Four legs carry a 10 kg drone, and each must spring back from a hard landing. One leg then takes 2.8 J, nearly all in bending below its brace.

Measure along the leg from the skid's axis. The skid fitting grips a 20 mm leg and has its seat at 13.5 mm. A brace clamp, also for 20 mm, is centred at 302 mm. The top socket has a 20.2 mm bore that ends at 548.5 mm. An M3 bolt crosses the socket at 528.4 mm, through the leg's axis. The leg leans 25.5 degrees from upright.

It lives outdoors, and every gram counts. 200 a year.

The neighbours fix the diameter at 20 mm and the length at 548.5 - 13.5 = 535 mm. What is left to choose is alloy and wall.

I treat the 302 mm below the clamp as a cantilever that takes all the energy. Its moment is √(6EIU/L). With a 0.7 mm wall, I is 1,979 mm4 and the moment 89 N m, which gives 450 MPa. 7075-T6 yields at about 500 MPa, so the leg springs back. 6061, at about 275, would stay bent. The rest of the leg also gives a little, so the true stress is lower.

It is sawn from drawn tube, drilled across in a jig and painted. The 3.4 mm hole for the M3 bolt lies 20.1 mm from the upper end, inside the socket, far from the highest bending.

The model, in build123d:

```python
"""Leg. z runs up along it from its lower end, which lies 13.5 mm from the skid's axis."""

import math
from build123d import *

CLEAR = {2: 2.4, 3: 3.4, 4: 4.5, 6: 6.6}
BODY_Z = 526
FOAM_D = 35
SKID_Z = FOAM_D / 2
LEG_D = 20
LEG_LEAN = 25.5
LEG_WALL = 0.7
LEG_SPAN = (BODY_Z - SKID_Z) / math.cos(math.radians(LEG_LEAN))
LEG_FROM, LEG_L = 13.5, 535
LEG_BOLT = 35
LEG_HOLE = LEG_SPAN - LEG_FROM - LEG_BOLT
d = LEG_D
wall = LEG_WALL
length = LEG_L
cross_hole = LEG_HOLE

with BuildPart() as tube:
    with BuildSketch():
        Circle(d / 2)
        Circle(d / 2 - wall, mode=Mode.SUBTRACT)
    extrude(amount=length)
    if cross_hole:
        with Locations(Plane.YZ * Pos(0, cross_hole)):
            Cylinder(CLEAR[3] / 2, 2 * d, mode=Mode.SUBTRACT)

result = tube.part
```
